Where a lift cylinder's rod joins its link, a Ø34.98 pin runs through a welded fork and a spherical rod end. Design the bush for the +y side of the fork.

All positions are from the rod end's middle, along the pin. The rod end's ball is 43 mm wide, with end faces about Ø39. The fork plate runs from 35 to 45 mm and has a Ø42 hole. Outside it, a Ø48 washer is pulled inward by a screw in the pin's end. The rod end's body is 28 mm thick and tilts slightly.

Your bush must fix the ball's position from this one plate. The other plate's place varies with welding and must not be squeezed. A plain bush slides through it and stands 2 mm out, so that a second washer, on the pin's other end, presses bush and ball toward yours. At full air pressure the pin carries 12 kN, half of it here. One per arm, 40 arms a year.

One plate has to locate the whole stack, so the bush needs a shoulder that the plate can be clamped on. It goes into the hole from inside the fork.

A Ø54 lip, 3.5 mm thick, rests on the plate's inner face. From there a Ø42 neck runs 10 mm inward to the ball, which fills the 13.5 mm gap and stays 7.5 mm off the rod end's body. Outward, a Ø41.96 spigot is 8 mm long and stops 2 mm short of the plate's outer face. The washer therefore presses on the plate, not on the bush, and grips it against the lip.

The bore is Ø35.02, which slides over the pin. With 6 kN on the 8 mm that lie in the plate, the pressure is about 21 MPa, easy for C45. It is turned from hollow bar, which saves drilling out the middle.

CAD program (build123d, mm):

```python
"""Eye collar. z = 0 is its face on the ball, 21.5 mm from the rod end's middle; z runs outward, to the plate."""

from build123d import *

BREAK = 0.6  # lead-in chamfer on every turned edge
SLIP = 0.04  # play of a spigot or sleeve; it is added to the hole only where the shaft is a bearing's seat, a rod or a bought pin
GE35 = (35, 55, 25)
UPPER_TUBE = (70, 6, 9)
PIN_PLAY = 0.02
LARGE_BUSH_D = 42
COLLAR_LIP, COLLAR_T, STAND_OUT = 6, 3.5, 2  # a collar bush ends so far inside its plate, and the plain one so far outside, whatever the fork's width
BRACKET_T = 10
EYE_BALL = (58, 43)
EYE_BUSH = (GE35[0], LARGE_BUSH_D, (UPPER_TUBE[0] - EYE_BALL[1]) / 2, BRACKET_T)


def turned(outside, inside=(), start=0, edge=BREAK):
    """Half section of a turned piece from its steps (diameter, length) along z; edges that stand out are chamfered."""
    def flank(steps):
        z, points = start, []
        for d, length in steps:
            points += [Vector(d / 2, z), Vector(d / 2, z + length)]
            z += length
        return points
    corners = flank(outside) + flank(inside or [(0, sum(length for _, length in outside))])[::-1]
    points = []
    for before, corner, after in zip(corners[-1:] + corners[:-1], corners, corners[1:] + corners[:1]):
        back, on = before - corner, after - corner
        size = min(edge, 0.4 * back.length, 0.4 * on.length)
        if size and corner.X and on.cross(back).Z > 0:
            points += [corner + back.normalized() * size, corner + on.normalized() * size]
        else:
            points.append(corner)
    return Plane.XZ * Face(Wire.make_polygon(points))


def collar(bore, outside, reach, plate):
    """Goes into the +y plate from inside the fork. The end washer clamps that plate on the collar, which locates the pin's whole stack."""
    steps = [(outside, reach - COLLAR_T), (outside + 2 * COLLAR_LIP, COLLAR_T), (outside - SLIP, plate - STAND_OUT)]
    with BuildPart() as part:
        revolve(turned(steps, [(bore + PIN_PLAY, reach + plate - STAND_OUT)]), Axis.Z)
    return part.part


result = collar(*EYE_BUSH)
```
